Close the top of a small gearbox that turns a toy figure. Datum: floor under the rear axle; Y forwards, Z up.

The case's joint face is at Z 49.9. Its room, inside a 1.5 wall, has these corners (X, Y) at its floor, Z 31.7: (±13.6, 3.9) rounded 13.2, (14.2, 33), (20.1, 39.5) rounded 2, (20.1, 67.8) and (-6.6, 67.8) rounded 1, (-9, 34) and (-13.6, 26) rounded 10. The walls lean out by 0.6°, so at the joint face the room is 0.19 larger on every side. Screws, 2.2 mm: (-5, 65.8), (-6.4, 46), (17.6, 27).

Inside:
- a spindle at (0, 17), journal 12, with an 18 flange up to Z 49.7
- a 2 mm gear pin at (0, 31.9), up to Z 50; its gear ends at Z 47.5
- a motor from Y 42.5 to 67.5, centred on X 10, flat top at Z 46.7

Above, a deck's collar, 15.4 across, stands on the lid round the spindle and must be centred. The deck is at Z 54.2, with a rib down to 51.7 at Y 37. The figure can pull the flange up with 100 N. 100,000 yearly.

The lid holds down three things and centres a fourth, so its shape follows them. It is a 1.5 mm ABS plate, parted at its joint face, and its top at Z 51.4 passes under the deck's rib.

Round the 12 mm journal is a 12.5 mm hole, so the spindle runs in the collar and not in the lid. A ring 1.5 mm high with a 15.5 mm bore centres the collar. The 100 N from the flange goes straight through the plate into the collar above it, so the plate is squeezed more than bent.

A boss reaches down to Z 47.65, 0.15 mm above the gear, and keeps it on its pin. The pin's hole is blind, so the pin can't climb out. Two ribs reach down to the motor's flat and stop it lifting.

At the gear end a 1 mm spigot fits inside the case's wall, so the lid holds pin and collar in line. The third screw lies outside the room, on a small ear.

CAD program (CadQuery, mm):

```python
"""Spin lid."""

from math import copysign, radians, tan
import cadquery as cq

DRAFT = 0.75
RIB_DRAFT = 0.6
THIN_WALL, RIB = 1.5, 1.2
SNUG = 0.05
CLEAR_D = 2.5
BOSS_D = 4.5
MODULE = 0.5
PIN_D = 2
MESH_IN = 0.05                              # centres stand this much close, as the bearings' play opens them
PINION = 10
WORM_WHEEL = 30
SPIN_GEAR = 50
MOTOR_FLATS = 15


def apart(one, other):
    return MODULE * (one + other) / 2 - MESH_IN


SPIN_PIN = 18
SPIN_PIN_Z = 32
SPIN_AT = (0, 17)
WORM_GEAR_AT = (0, SPIN_AT[1] + apart(PINION, SPIN_GEAR) - MESH_IN)   # closer still, for the spindle's play
WORM_D = 5
WORM_X, WORM_Z, SPIN_MOTOR_Y = (WORM_D + MODULE * WORM_WHEEL) / 2, 39.2, 42.5
SPIN_LID = 49.9
SPIN_PLAN = [(-13.6, 3.9, 13.2), (13.6, 3.9, 13.2), (14.2, 33), (20.1, 39.5, 2), (20.1, 67.8, 1), (-6.6, 67.8, 1), (-9, 34, 10), (-13.6, 26, 10)]
SPIN_LID_SCREWS = ((-5, 65.8), (-6.4, 46), (17.6, 27))
COLLAR_D = 15.4
PILOT_RING_H = 1.5
JOURNAL_D = 12
CLUTCH_Z = 47.3


def prism(outline, z0, z1, draft=DRAFT, grow=0):
    """An outline of corners (x, y) or (x, y, radius), drawn at z0 and carried to z1, where it is smaller by the draft."""
    def ring(z, shrink):
        corners, edges, tangents = [cq.Vector(c[0], c[1], z) for c in outline], [], []
        turn = copysign(1, sum(a.x * b.y - b.x * a.y for a, b in zip(corners, corners[1:] + corners[:1])))
        for k, corner in enumerate(corners):
            a = (corner - corners[k - 1]).normalized()
            b = (corners[(k + 1) % len(corners)] - corner).normalized()
            convex = copysign(1, a.cross(b).z * turn)
            inward = cq.Vector(0, 0, turn).cross(a + b) * (1 / (1 + a.dot(b)))
            corner = corner + inward * shrink
            radius = max(outline[k][2] - convex * shrink, 0.1) if len(outline[k]) > 2 else 0
            reach = radius * tan(a.getAngle(b) / 2)
            tangents.append((corner - a * reach, corner + b * reach, a if radius else None))
        for (start, end, way), following in zip(tangents, tangents[1:] + tangents[:1]):
            if way is not None:
                edges.append(cq.Edge.makeTangentArc(start, way, end))
            edges.append(cq.Edge.makeLine(end, following[0]))
        return cq.Wire.assembleEdges(edges)
    rings = [ring(z0, -grow), ring(z1, abs(z1 - z0) * tan(radians(draft)) - grow)]
    return cq.Workplane(obj=cq.Solid.makeLoft(rings, True))


def pin(at, d, z0, z1, draft=DRAFT):
    """A round pin along Z, of diameter d at z0, that narrows towards z1."""
    height = abs(z1 - z0)
    return cq.Workplane(obj=cq.Solid.makeCone(
        d / 2, d / 2 - height * tan(radians(draft)), height,
        cq.Vector(at[0], at[1], z0), cq.Vector(0, 0, copysign(1, z1 - z0))))


def turned(profile, at):
    """A solid of revolution from corners (radius, height) about a vertical axis."""
    return (
        cq.Workplane("XZ")
        .polyline(profile).close()
        .revolve(360, (0, 0, 0), (0, 1, 0))
        .translate((at[0], at[1], 0))
    )


def bore(at, d, z0, z1, lead=0.25):
    """A hole with a lead-in at both ends."""
    return turned([(0, z0), (d / 2 + lead, z0), (d / 2, z0 + lead), (d / 2, z1 - lead), (d / 2 + lead, z1), (0, z1)], at)


r, top = COLLAR_D / 2 + SNUG, SPIN_LID + THIN_WALL

lid = prism(SPIN_PLAN, SPIN_LID, top, DRAFT, THIN_WALL + 0.2)
lid = lid.union(pin(SPIN_LID_SCREWS[2], BOSS_D + 1, SPIN_LID, top))

lip = (
    prism(SPIN_PLAN, SPIN_LID, SPIN_LID - 1, DRAFT, 0.13)
    .intersect(cq.Workplane("XY").box(45, 36, 20, centered=False).translate((-20, 0, 40)))
    .cut(prism(SPIN_PLAN, SPIN_LID, SPIN_LID - 2, -DRAFT, -1))
)
lid = lid.union(lip)
lid = lid.union(pin(WORM_GEAR_AT, 2 * PIN_D, SPIN_LID, CLUTCH_Z + 0.35))

collar = turned([(r, top), (r + 1.4, top), (r + 1.3, top + PILOT_RING_H), (r + 0.4, top + PILOT_RING_H), (r + 0.02, top + PILOT_RING_H - 0.4)], SPIN_AT)
lid = lid.union(collar)

rib_h = SPIN_LID - (WORM_Z + MOTOR_FLATS / 2)
narrowing = 2 * rib_h * tan(radians(RIB_DRAFT))
for y in (SPIN_MOTOR_Y + 4, SPIN_MOTOR_Y + 19):
    rib = (
        cq.Workplane("XY", origin=(WORM_X, y, SPIN_LID))
        .rect(12, RIB)
        .workplane(offset=-rib_h)
        .rect(12 - narrowing, RIB - narrowing)
        .loft(ruled=True)
    )
    lid = lid.union(rib)

pin_hole = (
    cq.Workplane("XY", origin=(*WORM_GEAR_AT, 45))
    .circle((PIN_D + SNUG) / 2)
    .extrude(SPIN_PIN_Z + SPIN_PIN + 0.2 - 45)
)
screw_holes = (
    cq.Workplane("XY", origin=(0, 0, 48))
    .pushPoints(SPIN_LID_SCREWS)
    .circle(CLEAR_D / 2)
    .extrude(5)
)
lid = lid.cut(pin_hole).cut(bore(SPIN_AT, JOURNAL_D + 0.5, SPIN_LID, top)).cut(screw_holes)

result = lid
```
